Turning this screw by spanner pushes a track's idler outward with 2 kN, and turning it back draws the idler in so the track can come off. It runs in a fixed block 30 mm long with a 16.5 mm bore; take the block's middle as zero. The idler's carrier has an M16 thread whose mouth moves between 67 and 107 mm, with room for the screw as far as 135 mm. Block and carrier are both 6061 aluminium. Spanner access is through a 54 mm window centred at −57 mm. A lock screw presses on the shank inside the block. Mud and water reach it, and it may stand untouched for months. Quantity: 120 a year.

A screw that rusts in place is useless, so it is turned from 304 stainless and passivated. That alone does not keep it free: wet aluminium corrodes against stainless, and the carrier's thread would seize on the screw. Thread and shank are therefore coated with zinc anti-seize paste at assembly, and again whenever the screw is out. It is one piece, 195 mm long.

A collar of 28 mm diameter bears on the block's outer face and takes the thrust. At 2 kN over about 400 mm² that is 5 MPa. On the other side, a groove 12 mm in diameter takes an E-clip, so the screw can also pull the carrier back. Between them the shank is plain, which keeps the lock screw off the thread.

The M16 thread runs from 40 to 129 mm. With the carrier fully out, 22 mm is still engaged, about 1.4 diameters. The 2 mm pitch takes 20 turns for the whole 40 mm.

The hexagon, 13 mm across flats, is milled directly on the 16 mm shank. It lies from −66 to −48 mm, in the middle of the window.

The model, in OpenSCAD:

```openscad
// Tension screw.

$fn = 96;
eps = 0.01;

IDLER = [532, 0];
RAIL_U = 220;
RAIL_PITCH = 115;
BLOCK_U = RAIL_U + RAIL_PITCH;

CARRIER_TAIL = 110;
BLOCK_L = 30;
SCREW_TIP = IDLER[0] - CARRIER_TAIL + 42 - BLOCK_U;
SCREW_THREAD = 40;
SCREW_HEX = [-66, -48, 13];  // hexagon, behind the frame's round window: from, to, across flats

// half section as (r, z)
TENSION_SCREW = [
    [0, SCREW_HEX[0]],
    [8 - 1, SCREW_HEX[0]], [8, SCREW_HEX[0] + 1],
    [8, -BLOCK_L / 2 - 1.55], [6, -BLOCK_L / 2 - 1.55],
    [6, -BLOCK_L / 2 - 0.2], [8, -BLOCK_L / 2 - 0.2],
    [8, BLOCK_L / 2], [14, BLOCK_L / 2],
    [14, BLOCK_L / 2 + 8 - 1], [14 - 1, BLOCK_L / 2 + 8],
    [8, BLOCK_L / 2 + 8],
    [8, SCREW_THREAD - 4], [6.7, SCREW_THREAD - 4],
    [6.7, SCREW_THREAD], [8, SCREW_THREAD],
    [8, SCREW_TIP - 1.3], [8 - 1.3, SCREW_TIP],
    [0, SCREW_TIP],
];

module hex_cutter() {
    translate([0, 0, SCREW_HEX[0] - eps])
        linear_extrude(SCREW_HEX[1] - SCREW_HEX[0] + eps)
            difference() {
                circle(9);
                circle(SCREW_HEX[2] / 2 / cos(30), $fn = 6);
            }
}

difference() {
    rotate_extrude() polygon(TENSION_SCREW);
    hex_cutter();
}
```
